Two packs of sheets, each 26 mm long, form the core of a servo motor's rotor and carry its magnets.

- The packs are pressed on a 19 h6 shaft seat. A keyway in it, 3 mm wide with its floor 8 mm from the axis, sets their angle.
- Each pack carries eight magnets, evenly spaced and bonded on. A magnet spans 41 degrees, has an inner radius of 19.5 mm and is 1 mm thick at its edges.
- The magnets of one pack must stand 7.5 degrees from those of the other. One kind of sheet has to serve both packs.
- The magnets need locating while the glue sets.
- Peak torque 7.1 N m in either direction, 3000 rpm.
- The sheets must stay together as packs when handled.
- Yearly need: 2,080,000 sheets.

One sheet can give both rows if its magnet seats stand off-centre. I set them 3.75 degrees from the tab that enters the keyway; a pack turned over then stands 3.75 degrees the other way, which makes 7.5.

The sheet is 0.5 mm electrical steel from a progressive die. Four half-sheared pegs on a 29 mm circle lock each pack together.

Ribs 0.8 mm high part the eight seats. They leave each magnet 0.12 mm of play a side for glue and stay below its 1 mm edge.

The bore is 18.95 mm. With a punching tolerance of ±0.028 mm it is always 0.01 to 0.08 mm tight on the seat, so the press fit carries the torque. The tab is 2.94 mm wide and ends 0.2 mm short of the keyway's floor: it sets the angle and doesn't disturb the fit.

The model, in CadQuery:

```python
"""Rotor sheet."""

import math
import cadquery as cq

SHEET_T = 0.5
PEG_D = 1.5
PEG_H = 0.3
PEG_FIT = 0.02
ROTOR_D, ROTOR_SEAT_D, ROTOR_FIT, ROTOR_PEG_PCD = 39, 19, 0.05, 29
TAB_W, TAB_DEPTH, TAB_PLAY = 3, 1.5, 0.06  # the shaft's keyway, and the play of the sheets' tab in it
POLES = 8
MAGNET_SPAN = 41
ROW_OFFSET = 7.5
RIB_H = 0.8
RIB_PLAY = 0.35


def polar(r, degrees):
    return r * math.cos(math.radians(degrees)), r * math.sin(math.radians(degrees))


def circle_of(d, count, first):
    """Evenly spaced places on a bolt circle."""
    return [polar(d / 2, first + 360 * k / count) for k in range(count)]


def turned(point, degrees):
    c, s = polar(1, degrees)
    return point[0] * c - point[1] * s, point[0] * s + point[1] * c


ROTOR_PEGS = circle_of(ROTOR_PEG_PCD, 4, 45)


def rotor_outline():
    """Eight round seats, with a rib between each two. They stand half the rows' offset from the tab, so that a pack turned over gives the other row."""
    r, seat = ROTOR_D / 2, MAGNET_SPAN / 2 + RIB_PLAY
    seat_r = r - 0.1
    centre = (r - seat_r) / polar(1, seat)[0]
    x, y = polar(seat_r, seat)
    wire = cq.Workplane("XY").moveTo(*polar(r + RIB_H, ROW_OFFSET / 2 - 360 / POLES + seat))
    for k in range(POLES):
        turn = 360 * k / POLES + ROW_OFFSET / 2
        wire = (
            wire.lineTo(*polar(r + RIB_H, turn - seat))
            .lineTo(*polar(r, turn - seat))
            .lineTo(*turned((centre + x, -y), turn))
            .threePointArc(turned((centre + seat_r, 0), turn), turned((centre + x, y), turn))
            .lineTo(*polar(r, turn + seat))
            .lineTo(*polar(r + RIB_H, turn + seat))
        )
    return wire.close()


ROTOR_BORE, TAB_FOOT = ROTOR_SEAT_D - ROTOR_FIT, ROTOR_SEAT_D / 2 - TAB_DEPTH
TAB_TIP = TAB_FOOT + 0.2

tab = (
    cq.Workplane("XY")
    .center(0, TAB_TIP + TAB_DEPTH)
    .rect(TAB_W - TAB_PLAY, 2 * TAB_DEPTH)
    .extrude(SHEET_T)
    .edges("|Z")
    .fillet(0.3)
)
bore = cq.Workplane("XY").circle(ROTOR_BORE / 2).extrude(SHEET_T).cut(tab)
pegs = cq.Workplane("XY").pushPoints(ROTOR_PEGS).circle((PEG_D + PEG_FIT) / 2).extrude(SHEET_T + PEG_H)
sockets = cq.Workplane("XY").pushPoints(ROTOR_PEGS).circle(PEG_D / 2).extrude(PEG_H)

result = rotor_outline().extrude(SHEET_T).cut(bore).union(pegs).cut(sockets)
```
